Rear closure of a vehicle's middle finger, behind which a camera and a charging contact block sit.

- Datum: finger's midline x = 0, hall floor z = 0; seen in the vehicle's own x, to the right when facing forward is negative.
- It stands between two side walls with inner faces at x ±123, on a floor with its top at z 27, under a cover plate at z 150.
- Camera, 190 g: three lenses of 18 at x -44, 16 and 44, z 125; M3 screws at x -14, z 125 and x 58, z 139.
- Charging block, 190 g: its nose is 91 x 25, centred at z 72, and passes through; M4 screws at x ±58.
- An outer skin covers the wall. M4 screws at x ±90, z 34 clamp it under the rail that carries the rear bumper.
- A bumper lead in a bush for a 6 hole: x 0, z 44.
- No load but these units, the docking contacts' push and knocks on the bumper. 300 a year.

This is a small panel full of openings with hardly any load, so a flat laser-cut blank does it: 246 x 123 in 4 mm S235, welded in on all four sides, where it also keeps the finger's end square.

Clearances follow the units. The lens holes are 19 for lenses of 18, and the charging window is 92 x 26 with 1 mm corners, half a millimetre along the nose's sides and 0.29 at its square corners. Rounds of 2 mm are too tight there: the nose's corners lie 2.12 from their centres, and foul them by 0.12. The nose passes through the skin too, so the skin's designer is asked for the same 1 mm corners in its window. Camera and charging block have their own threads, so their screws come from outside through plain holes of 3.4 and 4.5. That lets a fitter undo them from the rear.

Only the two skin screws need threads here, and M4 in 4 mm plate holds a thin skin and the bumper's rail without nuts. A knock on the bumper presses the rail on the wall just above its weld to the floor. The lead's hole is 6, to suit its bush.

The model, in build123d:

```python
"""End wall."""

from build123d import *

WALL = 4
PLATE = 5
FLOOR_Z = 22
FLOOR_TOP = FLOOR_Z + PLATE
MIDDLE_Z = 150  # underside of the cover plate
FORK_X = 230
SLOT_HALF = 102
SLOT_IN = FORK_X - SLOT_HALF
MIDDLE_HALF = SLOT_IN - PLATE
HEM_Z = 34  # height of the skirt screws behind the bumper
EDGE_LEAD_Z = 44
LEAD_HOLE = 6
MIDDLE_HEM_XS = (-90, 90)
REAR_CAMERA_Z, CHARGER_Z, CHARGER_XS = 125, 72, (-58, 58)
LOW_LENS_XS, LOW_LENS_D, LOW_EYE_SCREWS = (-44, -16, 44), 18, [(14, 0), (-58, 14)]
CLEAR = {3: 3.4, 4: 4.5, 5: 5.5, 6: 6.6, 8: 9, 10: 11}
HIGH = (Align.CENTER, Align.CENTER, Align.MAX)
ACROSS = Plane((0, 0, 0), (1, 0, 0), (0, -1, 0))  # sketches in x and z; extruded by a negative amount, they grow toward the rear
PX = (1, 0, 0)
PY = (0, 1, 0)


def on(point, out, x_dir=None):
    """A place whose z points along out."""
    return Location(Plane(point, x_dir or (PY if abs(out[0]) > 0.9 else PX), out))


def span(u0, u1, v0, v1, radius=0):
    """A rectangle between two corners."""
    with BuildSketch(mode=Mode.PRIVATE) as sketch:
        with Locations(((u0 + u1) / 2, (v0 + v1) / 2)):
            RectangleRounded(abs(u1 - u0), abs(v1 - v0), radius) if radius else Rectangle(abs(u1 - u0), abs(v1 - v0))
    return sketch.sketch


def drill(points, out, d, depth):
    """Plain holes, or threads at their major diameter, from a face that looks along out."""
    with Locations(*[on(p, out) for p in points]):
        Cylinder(d / 2, depth, align=HIGH, mode=Mode.SUBTRACT)


def rounds(points, d):
    """Round holes in a sketch."""
    with Locations(*points):
        Circle(d / 2, mode=Mode.SUBTRACT)


def rear_openings():
    """For the pallet camera and the charging contacts, and their screws; also a hole of 4.5 for the bumper's lead, which the wall opens to 6."""
    with BuildSketch(mode=Mode.PRIVATE) as sketch:
        with Locations(*[(-x, REAR_CAMERA_Z) for x in LOW_LENS_XS]):
            Circle(LOW_LENS_D / 2 + 0.5)
        with Locations(*[(-x, REAR_CAMERA_Z + z) for x, z in LOW_EYE_SCREWS]):
            Circle(CLEAR[3] / 2)
        add(span(-46, 46, CHARGER_Z - 13, CHARGER_Z + 13, 1))  # rounds over 1.7 foul the nose's square corners
        with Locations(*[(x, CHARGER_Z) for x in CHARGER_XS], (0, EDGE_LEAD_Z)):
            Circle(CLEAR[4] / 2)
    return sketch.sketch


with BuildPart() as wall:
    with BuildSketch(ACROSS):
        add(span(-MIDDLE_HALF, MIDDLE_HALF, FLOOR_TOP, MIDDLE_Z))
        add(rear_openings(), mode=Mode.SUBTRACT)
        rounds([(0, EDGE_LEAD_Z)], LEAD_HOLE)
    extrude(amount=-WALL)
    drill([(x, WALL, HEM_Z) for x in MIDDLE_HEM_XS], PY, 4, WALL)

result = wall.part
```
